Leads and a hose enter and leave the hollow side rails of a spray drone, and bend sideways right at the rails' sawn ends. Protect them there.

The rail is an aluminium box, 34 mm wide and 50 mm high outside, with 1.3 mm side walls. Taken from the centre of its end, the clear opening is 31.4 mm wide and 40 mm high. Beyond that, above and below, only a slot 16 mm wide runs on for 3.7 mm. M3 deck screws, centred 8 mm in from the end, stand up to 1 mm into the opening from above and below.

The fullest rail carries two 6 mm battery leads, two 4 mm leads, one 2 mm lead and a 6 mm hose. They press on the edge lightly but chafe with the motors' vibration. Nothing may stand out past the rail's 34 mm width. Expect damp, dust, traces of spray and 0 to 40 °C. Each drone has four rail ends, so 6,000 a year.

A sawn aluminium edge would cut into insulation that rubs on it, so the edge has to be covered inside and in front. I press the piece in EPDM, which stands weather and water and is soft enough to push in by hand.

A neck, 5 mm long, enters the rail and ends 1.5 mm short of the deck screws. At 31.9 × 40.5 mm it is 0.25 mm a side larger than the opening, and this squeeze holds it without glue. One degree of taper helps it in. A 2 mm flange lies on the sawn end and stops it. The flange is 34 mm wide, flush with the rail's sides.

The wall is about 2.4 mm, which leaves a passage of 27 × 35.6 mm at its narrowest. The leads and the hose fit through it loosely. The ends of the 16 mm slots stay partly open; no lead runs there.

The part in CadQuery (millimetres):

```python
"""Rail grommet. Covers a rail's sawn end, where the leads and the hose bend round it"""

import math
import cadquery as cq

RAIL_Y = (75, 109)
RAIL_Z = (258, 308)
RAIL_WALL = 1.3
RAIL_BEAD = (9, 5)
RAIL_GROMMET = (2.4, 5, 2)


def tan(degrees):
    return math.tan(math.radians(degrees))


def slab(length, width, radius, z, taper):
    """A rounded rectangle from z[0] to z[1], drafted towards z[1]."""
    lean = abs(z[1] - z[0]) * tan(taper)
    first = cq.Sketch().rect(length, width).vertices().fillet(radius)
    last = cq.Sketch().rect(length - 2 * lean, width - 2 * lean).vertices().fillet(radius - lean)
    return (
        cq.Workplane("XY", origin=(0, 0, z[0]))
        .placeSketch(first, last.moved(cq.Location(cq.Vector(0, 0, z[1] - z[0]))))
        .loft(ruled=True)
    )


RAIL_OPENING = (RAIL_Y[1] - RAIL_Y[0] - 2 * RAIL_WALL, RAIL_Z[1] - RAIL_Z[0] - 2 * RAIL_BEAD[1])

wall, neck, flange = RAIL_GROMMET
wide, high = RAIL_OPENING
grommet = (
    slab(wide + 0.5, high + 0.5, 1.2, (0, -neck), taper=1)
    .union(slab(wide + 2 * RAIL_WALL, high + 2 * RAIL_WALL, 2, (0, flange), taper=2))
    .cut(slab(wide - 2 * wall + 0.6, high - 2 * wall + 0.6, 3, (flange, -neck), taper=1))
)

result = grommet
```
